A servo motor's rear bearing, encoder and encoder cover need one carrier on its 40 mm square stator tube (bore 37, 1.5 deep). Rearward from that joint, angles anticlockwise from the cable side, seen from behind: M3 tie screws seat at 6 (46 circle, 45° and 225°); the bearing, 6 x 15 x 5, ends at 12.5, with an 8 mm hub behind it; the cover, bore 35, sits at 11.5 (M2, radius 14.6, 90° and 260°); the encoder at 14 (M2, radius 13, 25° and 205°; pegs 1.85, radius 12, 70° and 235°). Potting reaches 6, within radius 17.5. Three 1.2 mm cores leave sideways at 7.2 (1 toward 270°), in a silicone grommet 5.9 wide that reaches 9.15, under an outlet 20 from the axis, with an M2 screw at 5.7 (6.5 toward 270°) and an M2.5 earth screw. The bearing brings 31 N sideways, 53 N rearward, 25 N forward, at 95 °C; 50,000 yearly.

Most of these seats share the motor's axis, so an A380 die casting is turned from both sides and then drilled. The casting supplies the hollow for the coil ends and the bearing boss.

The bearing's outer ring rests on a shoulder at 12.5 mm, which takes the 53 N push. In front of the bearing a groove 15.7 mm across and 1.1 wide holds a retaining ring against the forward pull. The shoulder is relieved inside 12.5 mm diameter, so it touches only the outer ring. A 9 mm hole passes the hub.

A spigot of 34.95 mm rises 2.5 mm from the cover's seat, centres the cover, and ends in the encoder's platform. The front bore, 35.3 mm across and 6.5 deep, clears the potting by 0.15 mm at the side and 0.5 at its end.

The cable side is milled flat. Its slot for the cores is 5.6 mm wide and open to the front, so the bracket can slide on after the cores are soldered.

CAD program (FreeCAD, mm):

```python
"""Rear bracket."""

import FreeCAD as App
import Part
from FreeCAD import Vector
from math import atan2, cos, degrees, radians, sin, sqrt, tan

SQUARE = 40
OVER_CORNERS = 55
EDGE_R = 1
RELIEF = 8  # cut from a corner, for a screw head
FRONT_L = 8
FRAME_L = 39.5
REAR_L = 11.5
REAR_AT = FRONT_L + FRAME_L
BOLT_R = 46 / 2
MOUNT_ANGLES, TIE_ANGLES = (-45, 135), (45, 225)
BARREL_R = 19.4  # default floor of the reliefs; this part's is seat_r
REGISTER_L, REGISTER_PLAY = 1.5, 0.02
LEAD_IN = 0.3
STOCK, PAD_STOCK = 0.5, 0.7  # left on the castings for machining
CORE_DRAFT = 2.5
COVER_DRAFT = 1.2
TIE_CLEAR = 3.4
SMALL_SCREW = (2, 6)
EARTH_SCREW = (2.5, 4)
SIDE_THREAD_L = 5.5  # the holes on the cable side are tapped through the wall
REAR_BEARING = (6, 15, 5, 8.9, 2.8)  # 696 2RS; its contact seals shut the encoder's room
RETAINER_GROOVE = (15.7, 1.1)
BEARING_PLAY = 0.02
REAR_RESIN = (17.5, 8, 14.3, 7.2)
REAR_EAR = 6
PAD_W = 21  # milled seat of the motor outlet
REAR_REGISTER_D = 37
REAR_ROOM_R, REAR_FLOOR, REAR_BOSS_R, REAR_BOSS_AT = 17.35, 10, 9.6, 5.2
REAR_BORE, REAR_BORE_L = 35.3, 6.5  # clears the potted connection board
SPIGOT_D, SPIGOT_L = 35, 2.5  # carries the encoder and centres the cover
BEARING_WALL, HUB_HOLE, RING_RELIEF_D = 1.5, 9, 12.5
LEAD_Y = 1
LEAD_SLOT_W, LEAD_SLOT_END, LEAD_SLOT_R, LEAD_SLOT_FLOOR = 5.6, 9, 2.2, 16  # open to the front, so it slides over their grommet
EARTH_AT = (2.6, -4.1)
PLATFORM = REAR_L + SPIGOT_L
REAR_SEAT = PLATFORM - BEARING_WALL
RETAINER_SEAT = REAR_SEAT - REAR_BEARING[2]
BASE_SCREW_R, BASE_SCREW_ANGLES = 13, (25, 205)
PEG_R = 12
PEG_ANGLES = (70, 235)
PEG_HOLE = 2
PEG_DEPTH = 2
SPIGOT_PLAY = 0.05
COVER_SCREW_R = 14.6
COVER_SCREW_ANGLES = (90, 260)
MOTOR_OUTLET_AT = 48.5
MOTOR_OUTLET_SCREWS = ((4.7, 6.5, 90), (-5, -12, -90))  # rearward from MOTOR_OUTLET_AT, toward 270°, and an angle not used here; only the first screw is in this bracket
UP, DOWN, INWARD = Vector(0, 0, 1), Vector(0, 0, -1), Vector(-1, 0, 0)


def polar(radius, angle):
    return radius * cos(radians(angle)), radius * sin(radians(angle))


def ring_of(radius, angles, z=0):
    return [Vector(*polar(radius, angle), z) for angle in angles]


def slope(angle, length):
    return length * tan(radians(angle))


def revolved(*points):
    """A turned solid from half an axial section, through (radius, z) or (radius, z, corner radius)."""
    corners = [Vector(point[0], 0, point[1]) for point in points]
    edges, ends = [], []
    for i, point in enumerate(points):
        corner = corners[i]
        if len(point) == 3:
            r = point[2]
            back = (corners[i - 1] - corner).normalize()
            ahead = (corners[(i + 1) % len(corners)] - corner).normalize()
            half = back.getAngle(ahead) / 2
            start, end = corner + back * (r / tan(half)), corner + ahead * (r / tan(half))
            middle = corner + (back + ahead).normalize() * (r / sin(half) - r)
            ends.append((start, end, Part.Arc(start, middle, end).toShape()))
        else:
            ends.append((corner, corner, None))
    for i, (start, end, arc) in enumerate(ends):
        if arc:
            edges.append(arc)
        edges.append(Part.LineSegment(end, ends[(i + 1) % len(ends)][0]).toShape())
    return Part.Face(Part.Wire(edges)).revolve(Vector(0, 0, 0), UP, 360)


def housing_outline(relieved=(), barrel_r=BARREL_R):
    """The motor's square, with the corners at the given angles cut back to the barrel.

    Given as arcs (centre, radius, first and last angle of the outward normal);
    the radius of a hollow arc is negative.
    """
    side, step = SQUARE / 2 - EDGE_R, SQUARE / 2 - RELIEF
    arcs = []
    for angle in (-45, 45, 135, 225):
        if angle in relieved:
            along = sqrt((barrel_r + EDGE_R) ** 2 - (step + EDGE_R) ** 2)
            a = degrees(atan2(step + EDGE_R, along))
            corner = [
                (side, step - EDGE_R, EDGE_R, 0, 90),
                (along, step + EDGE_R, -EDGE_R, 90, a),
                (0, 0, barrel_r, a, 90 - a),
                (step + EDGE_R, along, -EDGE_R, 90 - a, 0),
                (step - EDGE_R, side, EDGE_R, 0, 90),
            ]
        else:
            along = sqrt((OVER_CORNERS / 2 - EDGE_R) ** 2 - side ** 2)
            a = degrees(atan2(along, side))
            corner = [
                (side, along, EDGE_R, 0, a),
                (0, 0, OVER_CORNERS / 2, a, 90 - a),
                (along, side, EDGE_R, 90 - a, 90),
            ]
        turn = angle - 45
        for x, y, r, first, last in corner:
            centre = App.Rotation(UP, turn).multVec(Vector(x, y, 0))
            arcs.append((centre, r, first + turn, last + turn))
    return arcs


def outline_wire(arcs, z, inset=0):
    """The arcs, moved inward by inset and joined by straight lines."""
    runs = []
    for centre, r, first, last in arcs:
        runs.append([centre + Vector(*polar(r - inset, a), z) for a in (first, (first + last) / 2, last)])
    edges = []
    for i, run in enumerate(runs):
        edges.append(Part.Arc(*run).toShape())
        following = runs[(i + 1) % len(runs)][0]
        if run[2].distanceToPoint(following) > 1e-6:
            edges.append(Part.LineSegment(run[2], following).toShape())
    return Part.Wire(edges)


def drafted(arcs, z, length):
    """A cast block that narrows upward by the cover's draft."""
    return Part.makeLoft([outline_wire(arcs, z), outline_wire(arcs, z + length, slope(COVER_DRAFT, length))], True, True)


def on_side(z, point=(0, 0)):
    """A point in an outlet's frame on the cable side."""
    return Vector(SQUARE / 2, -point[1], z + point[0])


def rear_casting():
    """The rear bracket as it leaves the die, which parts at its front face."""
    low, top = -REGISTER_L - STOCK, PLATFORM + STOCK
    register_r, spigot_r, pocket_r = REAR_REGISTER_D / 2 + STOCK, SPIGOT_D / 2 + STOCK, REAR_BEARING[1] / 2 - LEAD_IN
    seat_r = SQUARE / 2 - 0.1
    ears = drafted(housing_outline(MOUNT_ANGLES, seat_r), -STOCK, REAR_EAR + STOCK)
    body = drafted(housing_outline(MOUNT_ANGLES + TIE_ANGLES, seat_r), -STOCK, REAR_L + 2 * STOCK)
    pad_r = 0.3
    pad_x, pad_y = SQUARE / 2 + PAD_STOCK - pad_r, PAD_W / 2 - pad_r
    pad = drafted([
        (Vector(pad_x, -pad_y, 0), pad_r, -90, 0),
        (Vector(pad_x, pad_y, 0), pad_r, 0, 90),
        (Vector(pad_r, pad_y, 0), pad_r, 90, 180),
        (Vector(pad_r, -pad_y, 0), pad_r, 180, 270),
    ], -STOCK, REAR_L + 2 * STOCK)
    register = revolved((0, low), (register_r - slope(CORE_DRAFT, REGISTER_L), low), (register_r, -STOCK), (0, -STOCK))
    spigot = revolved((0, REAR_L), (spigot_r, REAR_L), (spigot_r - slope(CORE_DRAFT, top - REAR_L), top), (0, top))
    casting = body
    for piece in (ears, pad, register, spigot):
        casting = casting.fuse(piece).removeSplitter()
    # room for the coil ends and leads, bearing boss and cored pocket
    room = revolved(
        (0, low), (REAR_ROOM_R, low), (REAR_ROOM_R - slope(CORE_DRAFT, REAR_FLOOR - low), REAR_FLOOR, 0.8),
        (REAR_BOSS_R + slope(2 * CORE_DRAFT, REAR_FLOOR - REAR_BOSS_AT), REAR_FLOOR, 0.8), (REAR_BOSS_R, REAR_BOSS_AT, 0.5), (pocket_r, REAR_BOSS_AT),
        (pocket_r - slope(CORE_DRAFT, REAR_SEAT - REAR_BOSS_AT), REAR_SEAT - LEAD_IN, 0.8), (0, REAR_SEAT - LEAD_IN))
    return casting.cut(room)


out = SQUARE
register_r, spigot_r, pocket_r = (REAR_REGISTER_D - REGISTER_PLAY) / 2, (SPIGOT_D - SPIGOT_PLAY) / 2, (REAR_BEARING[1] + BEARING_PLAY) / 2
bracket = rear_casting()
cuts = []
# front face and register
cuts.append(revolved((out, 0), (out, -REGISTER_L - 1), (0, -REGISTER_L - 1), (0, -REGISTER_L), (register_r - LEAD_IN, -REGISTER_L),
                     (register_r, LEAD_IN - REGISTER_L), (register_r, 0)))
# bore round the potted connection board
cuts.append(revolved((REAR_RESIN[2], -REGISTER_L), (REAR_BORE / 2 + LEAD_IN, -REGISTER_L), (REAR_BORE / 2, LEAD_IN - REGISTER_L),
                     (REAR_BORE / 2, REAR_BORE_L), (REAR_RESIN[2], REAR_BORE_L)))
# cover seat, spigot and platform
cuts.append(revolved((out, REAR_L), (out, PLATFORM + 1), (0, PLATFORM + 1), (0, PLATFORM), (spigot_r - LEAD_IN, PLATFORM),
                     (spigot_r, PLATFORM - LEAD_IN), (spigot_r, REAR_L)))
# bearing pocket; its shoulder touches the outer ring only
cuts.append(revolved(
    (0, REAR_BOSS_AT), (pocket_r + LEAD_IN, REAR_BOSS_AT), (pocket_r, REAR_BOSS_AT + LEAD_IN), (pocket_r, REAR_SEAT),
    (RING_RELIEF_D / 2, REAR_SEAT), (RING_RELIEF_D / 2, REAR_SEAT + LEAD_IN), (HUB_HOLE / 2, REAR_SEAT + LEAD_IN),
    (HUB_HOLE / 2, PLATFORM), (0, PLATFORM)))
# groove for the retaining ring
cuts.append(Part.makeCylinder(RETAINER_GROOVE[0] / 2, RETAINER_GROOVE[1], Vector(0, 0, RETAINER_SEAT - RETAINER_GROOVE[1])))
for point in ring_of(BOLT_R, TIE_ANGLES, PLATFORM):
    cuts.append(Part.makeCylinder(TIE_CLEAR / 2, 2 * PLATFORM, point, DOWN))
for point in ring_of(BASE_SCREW_R, BASE_SCREW_ANGLES, PLATFORM) + ring_of(COVER_SCREW_R, COVER_SCREW_ANGLES, PLATFORM):
    cuts.append(Part.makeCylinder(SMALL_SCREW[0] / 2, PLATFORM - REAR_FLOOR + 1, point, DOWN))
for point in ring_of(PEG_R, PEG_ANGLES, PLATFORM):
    cuts.append(Part.makeCylinder(PEG_HOLE / 2, PEG_DEPTH, point, DOWN))
# cable side: milled seat, slot for the leads, threads for the earth screw and the outlet
cuts.append(Part.makeBox(1, SQUARE, 2 * SQUARE, Vector(SQUARE / 2, -SQUARE / 2, -SQUARE)))
slot = Part.makeBox(SQUARE / 2 - LEAD_SLOT_FLOOR, LEAD_SLOT_W, 2 * LEAD_SLOT_END,
                    Vector(LEAD_SLOT_FLOOR, -LEAD_Y - LEAD_SLOT_W / 2, -LEAD_SLOT_END))
cuts.append(slot.makeFillet(LEAD_SLOT_R, [e for e in slot.Edges if e.BoundBox.XLength > 1]))
cuts.append(Part.makeCylinder(EARTH_SCREW[0] / 2, SIDE_THREAD_L, on_side(0, EARTH_AT), INWARD))
cuts.append(Part.makeCylinder(SMALL_SCREW[0] / 2, SIDE_THREAD_L, on_side(MOTOR_OUTLET_AT - REAR_AT, MOTOR_OUTLET_SCREWS[0][:2]), INWARD))
for tool in cuts:
    bracket = bracket.cut(tool)

result = bracket.removeSplitter()
Part.show(result)
```
